A radar head that is shown outdoors needs a seal between its metal back and its plastic cover, against rain and dust. Forty a year are needed.

The back has a groove 3.2 mm wide and 2 mm deep. Its centreline is a rectangle of 64 x 52 mm with the corners cut by 9.5 mm and every bend rounded to 4.5 mm. The cover's flat face closes the groove metal to plastic.

Only four 2.2 mm tapping screws in plastic pull the cover down, one outside each cut corner. Keep the seal's force under 15 N per screw, so that they hold and the cover stays flat. The head will be opened for repair now and then.

With such small screws, softness decides. A solid rubber strip that filled the groove could not be squeezed, since rubber keeps its volume. Closed-cell silicone sponge can be, and its closed cells keep water out.

The sheet is 3 mm thick. In the 2 mm groove it is squeezed by a third, which takes up unevenness in the cover. It presses with about 0.15 N per mm. The centreline is about 208 mm long, so the total is 31 N, or 8 N per screw.

The band is 2.5 mm wide, which leaves 0.35 mm on each side so that it drops in without stretching. Free, its section is 7.5 mm² against the groove's 6.4 mm²; the sponge's cells take up the difference.

It is laser-cut as one closed ring that follows the groove, so there is no joint to leak, and at this number no cutting die to pay for.

The part in build123d (millimetres):

```python
"""Corner gasket."""

import math
from collections import namedtuple
from build123d import *

Head = namedtuple("Head", "width height depth chip chip_y board_screw_y mounts latch_turn ribs rib_length")
MOUNT_Y = -3
CORNER_HEAD = Head(72, 60, 19, 10, 0, 10, [(0, MOUNT_Y)], 0, (-28, -21, 21, 28), 13)
SKIRT = 1.3
SKIRT_PLAY = 0.2
BACK_RIM = 5
BACK_CUT = 8
GROOVE_IN = 0.9
GROOVE = 3.2
GASKET_WIDTH = 2.5
GASKET_THICK = 3


def back_size(head):
    return head.width - 2 * (SKIRT + SKIRT_PLAY), head.height - 2 * (SKIRT + SKIRT_PLAY)


def room_size(head):
    return [v - 2 * BACK_RIM for v in back_size(head)]


def room_outline(head, grow=0):
    """The sealed room, whose corners pass inside the case screws."""
    with BuildSketch() as outline:
        Rectangle(*[v + 2 * grow for v in room_size(head)])
        chamfer(outline.vertices(), BACK_CUT + grow * (2 - math.sqrt(2)))
        fillet(outline.vertices(), 2 + grow)
    return outline.sketch


def seal_band(head, width):
    middle = GROOVE_IN + GROOVE / 2
    outside, inside = room_outline(head, middle + width / 2), room_outline(head, middle - width / 2)
    with BuildSketch() as band:
        add(outside)
        add(inside, mode=Mode.SUBTRACT)
    return band.sketch


head = CORNER_HEAD

band = seal_band(head, GASKET_WIDTH)
with BuildPart() as seal:
    extrude(band, amount=GASKET_THICK)

result = seal.part
```
